- Hand-turned disc of a transport catch on a desk riser's arm; it turns a steel bolt by half a turn.
- Datums: the turning axis, and the floor of the recess that the disc lies in.
- Recess: 35 mm across, 2.5 mm deep. Its floor is 1.5 mm thick with a 12.4 mm hole. Under it is the arm's 1.5 mm steel wall with a 12.3 mm hole.
- Two pegs, 3 mm across and 1.4 mm high, stand on the floor 8 mm from the axis at 42° and 138°. They must stop the knob at 0° and 180°.
- Bolt: 8 mm shank, knurled where it sits in the disc, ending 1.7 mm above the floor. Its last 1.5 mm has a flat 2.5 mm from the axis. At its other end, inside the riser, is a cam; a wave washer between cam and arm pulls the disc onto the floor.
- Knob: 9 mm across, 12.5 mm from the axis, with a 5 mm peg 4 mm long, necked to 4.2 mm.
- Side load at the arm's wall: 660 N.
- 20,000 a year.

One moulding in PA6-GF30 does all the jobs: bearing, stop, key and knob holder. It is moulded round the knob's peg, so plastic fills the neck and holds it.

The disc is 24 mm across, with a 9 mm wide lobe under the knob that reaches 17 mm from the axis and clears the recess by 0.5 mm. It is 4 mm thick and cored from below to a 2 mm skin. The pegs run in the cored ring with 0.5 mm to spare on each side, until the 14 mm boss under the knob meets one.

A 12 mm hub, 4 mm long, passes through the floor and turns in the arm's wall. There 660 N over 12 x 1.5 mm is 37 MPa. The bore grips the shank by 0.05 mm, to which the knurl adds, and so holds the disc on against the wave washer. It ends in a matching flat, which makes the bolt turn with the disc.

CAD program (CadQuery, mm):

```python
"""Catch disc."""

from math import sqrt
import cadquery as cq

TUBE_W = 15
DIAL_FLOOR = 1.5
DISC_D, DISC_T, CRANK = 24, 4, 12.5
HUB_D, HUB_L, DISC_WALL = 12, 4, 2
KNOB_D, KNOB_L, KNOB_ROUND = 9, 12, 1
KNOB_PEG, KNOB_NECK, KNOB_NECK_AT = 5, 4.2, (-2, -1)
CATCH_D = 8
WAVE = 0.7
KEY_FLAT = 2.5
KEY_L = 1.5
KEY_AIR = 0.3
BOSS_D = 14
TIGHT = 0.05
CATCH_L = TUBE_W + WAVE + DIAL_FLOOR + DISC_T - DISC_WALL - KEY_AIR
CORNER = 1


def catch_shank(d, flat, key):
    """From its end. A flat there keys the cam to the knob, and its shoulder seats in the disc and sets the wave washer's room."""
    beside_flat = (
        cq.Workplane("XY")
        .box(d, d, key, centered=(False, True, False))
        .translate((-flat - d, 0, -key))
    )
    return cq.Workplane("XY").circle(d / 2).extrude(-CATCH_L).cut(beside_flat)


def make_catch_knob():
    # the disc is moulded into this neck, and round a knurl below it
    neck = (
        cq.Workplane("XY", origin=(0, 0, KNOB_NECK_AT[0]))
        .circle(KNOB_D / 2)
        .circle(KNOB_NECK / 2)
        .extrude(KNOB_NECK_AT[1] - KNOB_NECK_AT[0])
    )
    peg = cq.Workplane("XY").circle(KNOB_PEG / 2).extrude(-DISC_T)
    return (
        cq.Workplane("XY")
        .circle(KNOB_D / 2)
        .extrude(KNOB_L)
        .faces(">Z")
        .edges()
        .fillet(KNOB_ROUND)
        .union(peg)
        .cut(neck)
    )


def corner_ends(r, corner_r):
    """Where a corner's arc meets the circle of radius r round the disc's axis, and where it meets the boss."""
    boss_r = BOSS_D / 2
    to_boss = boss_r + CORNER
    x = (corner_r**2 + CRANK**2 - to_boss**2) / (2 * CRANK)
    y = sqrt(corner_r**2 - x**2)
    on_circle = (x * r / corner_r, y * r / corner_r)
    on_boss = (CRANK + (x - CRANK) * boss_r / to_boss, y * boss_r / to_boss)
    return on_circle, on_boss


# the disc and its arm, with the corners between them rounded
disc_r, arm_r = DISC_D / 2, KNOB_D / 2
arm_x = sqrt((disc_r + CORNER) ** 2 - (arm_r + CORNER) ** 2)
rim_x = arm_x * disc_r / (disc_r + CORNER)
rim_y = (arm_r + CORNER) * disc_r / (disc_r + CORNER)
body = (
    cq.Workplane("XY")
    .moveTo(arm_x, -arm_r)
    .lineTo(CRANK, -arm_r)
    .threePointArc((CRANK + arm_r, 0), (CRANK, arm_r))
    .lineTo(arm_x, arm_r)
    .tangentArcPoint((rim_x, rim_y), relative=False)
    .threePointArc((-disc_r, 0), (rim_x, -rim_y))
    .tangentArcPoint((arm_x, -arm_r), relative=False)
    .close()
    .extrude(DISC_T, taper=1)
)

# the coring runs round the hub from one side of the boss to the other
core_r, hub_r = DISC_D / 2 - DISC_WALL, HUB_D / 2
(ox, oy), (bx, by) = corner_ends(core_r, core_r - CORNER)
(hx, hy), (cx, cy) = corner_ends(hub_r, hub_r + CORNER)
coring = (
    cq.Workplane("XY")
    .moveTo(ox, oy)
    .threePointArc((-core_r, 0), (ox, -oy))
    .tangentArcPoint((bx, -by), relative=False)
    .tangentArcPoint((cx, -cy), relative=False)
    .tangentArcPoint((hx, -hy), relative=False)
    .threePointArc((-hub_r, 0), (hx, hy))
    .tangentArcPoint((cx, cy), relative=False)
    .tangentArcPoint((bx, by), relative=False)
    .tangentArcPoint((ox, oy), relative=False)
    .close()
    .extrude(DISC_T - DISC_WALL)
    .faces(">Z")
    .edges()
    .fillet(0.5)
)

hub = cq.Workplane(
    obj=cq.Solid.makeCone(HUB_D / 2 - 0.1, HUB_D / 2, HUB_L, pnt=cq.Vector(0, 0, -HUB_L))
)
shank = catch_shank(CATCH_D - TIGHT, KEY_FLAT + 0.1, KEY_L + KEY_AIR)

disc = (
    body.cut(coring)
    .union(hub)
    .cut(shank.translate((0, 0, DISC_T - DISC_WALL)))
    .cut(make_catch_knob().translate((CRANK, 0, DISC_T)))
)

result = disc
```
